Floor under the fan in a ceiling fan box. Air from the wheel (380 across) runs over it and turns down round both ends. Datum: centre of its upper face, x lengthwise.
- Long walls: inner faces y ±286.5, 3.4 holes at x ±208, z 11.
- Box top: underside z 177, 3.4 holes at (±222, ±222).
- Beam below, its ends 100 wide rising along the walls to z 23; 3.4 holes at (±35, ±140), (±35, ±250).
- Motor's base on top: M6 screws at (±35, ±80); 10 mm screw heads pass down on a 70 circle, at 45°.
- Air guides: 3.4 holes at (105, −191), (−105, 191).
- Cable clips on M4 studs: (−140, −159), and on the left edge at y 48, z 12.
- Keep 300 free to each box end, x ±586.5.
- The 5.3 kg fan turns at 22 Hz; its sway must lie well above that.
- 3,000 a year.

A flat floor would let the fan rock on its beam, so this one is also tied to the box's top. It is 1 mm galvanised DX51D, laser cut and folded, 460 x 572.6 mm, which leaves 0.2 mm a side between the walls.

Lips rise 23 mm on all four sides. They stiffen the sheet, and the long-wall lips take the rivets at x ±208. From the end lips four hangers, 56 mm wide, go up to the top and turn in by 20 mm to be riveted there. Folded from the same blank, they need no joint at the foot. They stand at the corners and leave about 460 mm of each end open to the air. With them I estimate a sway of about 40 Hz, still to be tested.

Slots 105 mm wide let the beam's ends come up through the lips. Holes of 12 mm take the motor's screw heads, so that its base lies flat. At 460 mm long the plate leaves 356.5 mm open at each end.

CAD program (CadQuery, mm):

```python
"""Fan plate. Its upper face on z = 0, with lips and hangers folded up."""

import math

import cadquery as cq

T, THICK = 1, 2
RELIEF = 2.5
FIT = 0.2  # play a side where folded sheets nest
RIVET_HOLE = 3.4
CLEAR = {2.2: 2.8, 3: 3.6, 4: 4.8, 5: 5.8, 6: 7, 10: 10.5}
STUD_D = 4
W, H = 575, 230
PLATE_L, PLATE_W, PLATE_Z, PLATE_LIP = 460, W - 2 * (T + FIT), 52, 24
HANGER_W, HANGER_LAP = 56, 20  # four hangers tie the plate to the top: the fan sways at about 40 Hz, and turns at 22 at most
BEAM_W = 110
BEAM_RIVET_Y = (-250, -140, 140, 250)
PLATE_RIVET_X = (-208, 208)
PLATE_RIVET_Z = 63
MOUNT_PITCH = (70, 160)
HEAD_HOLE = 12
GUIDE_X = -10
GUIDE_L = 170
GUIDE_ANGLE = 38
GUIDE_LAP = 24
GUIDE_FOOT = 60
CURB_LINE = 222
MOTOR_PCD = 70
CLIP_ARM = 11
LEAD_CLIP_AT = (-140, -170)
LIP_CLIP_AT, LIP_CLIP_SLOPE = (T - PLATE_L / 2, 40, 20), 45  # it leads the cable up and clear of the lip's edge
BEAM_HOLES = [(x, y) for x in (-MOUNT_PITCH[0] / 2, MOUNT_PITCH[0] / 2) for y in BEAM_RIVET_Y]

angle = math.radians(GUIDE_ANGLE)
along, across = GUIDE_L - GUIDE_FOOT / 2, GUIDE_LAP / 2
guide_x = GUIDE_X + GUIDE_LAP / 2 + along * math.cos(angle) - across * math.sin(angle)
guide_y = -PLATE_W / 2 + along * math.sin(angle) + across * math.cos(angle)
GUIDE_HOLES = [(guide_x, guide_y), (-guide_x, -guide_y)]


def channel(length, width):
    """A sheet with its upper face on z = 0 and a lip folded up at each end of its length."""
    outside = (
        cq.Workplane("XY", origin=(0, 0, -T))
        .box(length, width, PLATE_LIP, centered=(True, True, False))
        .edges("|Y and <Z")
        .fillet(2 * T)
    )
    inside = (
        cq.Workplane("XY")
        .box(length - 2 * T, width, PLATE_LIP, centered=(True, True, False))
        .edges("|Y and <Z")
        .fillet(T)
    )
    return outside.cut(inside)


x, h = PLATE_L / 2, H - T - PLATE_Z

# the sheet and its four lips
plate = channel(PLATE_L, PLATE_W - 2 * RELIEF * T).union(
    channel(PLATE_W, PLATE_L - 2 * RELIEF * T).rotate((0, 0, 0), (0, 0, 1), 90)
)

# the hangers
hanger = (
    cq.Workplane("XZ", origin=(0, HANGER_W / 2, 0))
    .polyline([(x, RELIEF), (x, h), (x - HANGER_LAP, h), (x - HANGER_LAP, h - T), (x - T, h - T), (x - T, RELIEF)])
    .close()
    .extrude(HANGER_W)
    .edges(cq.selectors.NearestToPointSelector((x - T, 0, h - T)))
    .fillet(T)
    .edges("|Y and >X and >Z")
    .fillet(2 * T)
)
for turn in (0, 180):
    for y in (-CURB_LINE, CURB_LINE):
        plate = plate.union(hanger.translate((0, y, 0)).rotate((0, 0, 0), (0, 0, 1), turn))

# the beam's ends come up through the lips
plate = plate.cut(
    cq.Workplane("XY")
    .pushPoints([(0, -PLATE_W / 2), (0, PLATE_W / 2)])
    .box(BEAM_W - 2 * RELIEF, 2 * RELIEF * THICK, 2 * PLATE_LIP)
)

# rivet holes in the lips
plate = plate.cut(
    cq.Workplane("XZ")
    .pushPoints([(rivet_x, PLATE_RIVET_Z - PLATE_Z) for rivet_x in PLATE_RIVET_X])
    .circle(RIVET_HOLE / 2)
    .extrude(PLATE_W, both=True)
)

# holes in the sheet: beam and guides, motor, mount, lead clip
sheet = cq.Workplane("XY", origin=(0, 0, -T))
plate = (
    plate.cut(sheet.pushPoints(BEAM_HOLES + GUIDE_HOLES).circle(RIVET_HOLE / 2).extrude(T))
    .cut(sheet.polarArray(MOTOR_PCD / 2, 45, 360, 4).circle(HEAD_HOLE / 2).extrude(T))
    .cut(sheet.rarray(*MOUNT_PITCH, 2, 2).circle(CLEAR[6] / 2).extrude(T))
    .cut(sheet.pushPoints([(LEAD_CLIP_AT[0], LEAD_CLIP_AT[1] + CLIP_ARM)]).circle(STUD_D / 2).extrude(T))
)

# the lip clip's hole
slope = math.radians(LIP_CLIP_SLOPE)
plate = plate.cut(
    cq.Workplane("YZ", origin=(LIP_CLIP_AT[0], 0, 0))
    .moveTo(LIP_CLIP_AT[1] + CLIP_ARM * math.sin(slope), LIP_CLIP_AT[2] - CLIP_ARM * math.cos(slope))
    .circle(STUD_D / 2)
    .extrude(-T)
)

# rivet holes in the hangers
plate = plate.cut(
    cq.Workplane("XY", origin=(0, 0, h))
    .rarray(2 * CURB_LINE, 2 * CURB_LINE, 2, 2)
    .circle(RIVET_HOLE / 2)
    .extrude(-T)
)

result = plate
```
